Each phase of a 15.5 kV gas switch works inside an upright clear tube. Please design what closes the tube's top and holds the fixed contact in line.

Measure from the tube's top rim, on its axis. The tube is 100 mm outside and 92 mm inside. The contact is a copper rod, 32 mm across, from 44 mm below the rim to 51 mm above it, with a waist of 26 mm between 7 and 13 mm above. A flat copper bar bolts onto its top face, which must stand clear of your part. That M12 bolt is tightened to 40 N m.

The moving contact drags on the rod with about 100 N. The rod is live, in SF6. 600 a year.

The part touches live copper, so it must insulate and have no voids beside the rod. Epoxy cast under vacuum round the contact does both, and locks into the waist against the 100 N pull.

The bolt's 40 N m tries to twist the rod loose. A 20 mm plate alone would grip little of it, so a neck rises to 52 mm above the underside, tapering from 64 to 50 mm across. Over that length the bond sees about 40,000 / (π × 32 × 52 × 16) = 0.5 MPa. The rod still stands 3 mm above the neck, so the bar clamps on copper.

A groove 4 mm deep in the underside, 91.8 to 100.2 mm across, fits over the tube's rim with 0.1 mm a side for adhesive, and so centres the contact. The 114 mm plate leaves 6.9 mm of resin outside the groove.

CAD program (CadQuery, mm):

```python
"""Chamber lid. The origin is on the axis in its underside, 4 mm below the tube's top rim."""

import cadquery as cq

PLAY = 0.2
CHAMBER_D, CHAMBER_WALL, CHAMBER_TOP, SPIGOT = 100, 4, 810, 4
LID_H = 20
CUP_Z = (770, 865)


def turn(profile):
    """A profile of (diameter, z) revolved about z."""
    points = [(d / 2, z) for d, z in profile]
    return cq.Workplane("XZ").polyline(points).close().revolve(360, (0, 0), (0, 1))


CUP = [(28, 0), (32, 2), (32, 48), (26, 51), (26, 57), (32, 60), (32, CUP_Z[1] - CUP_Z[0])]
LID_NECK = (50, 52)

bore = CHAMBER_D - 2 * CHAMBER_WALL - PLAY
neck = turn([(0, LID_H), (LID_NECK[0] + 14, LID_H), LID_NECK, (0, LID_NECK[1])])
groove = cq.Workplane("XY").circle((CHAMBER_D + PLAY) / 2).circle(bore / 2).extrude(SPIGOT)
cup = turn([(d, z + CUP_Z[0] - CHAMBER_TOP) for d, z in [(0, 0), *CUP, (0, CUP[-1][1])]])

lid = (
    cq.Workplane("XY")
    .circle((CHAMBER_D + 14) / 2)
    .extrude(LID_H)
    .faces(">Z")
    .edges()
    .fillet(5)
    .union(neck)
    .cut(groove)
    .cut(cup)
)

result = lid
```
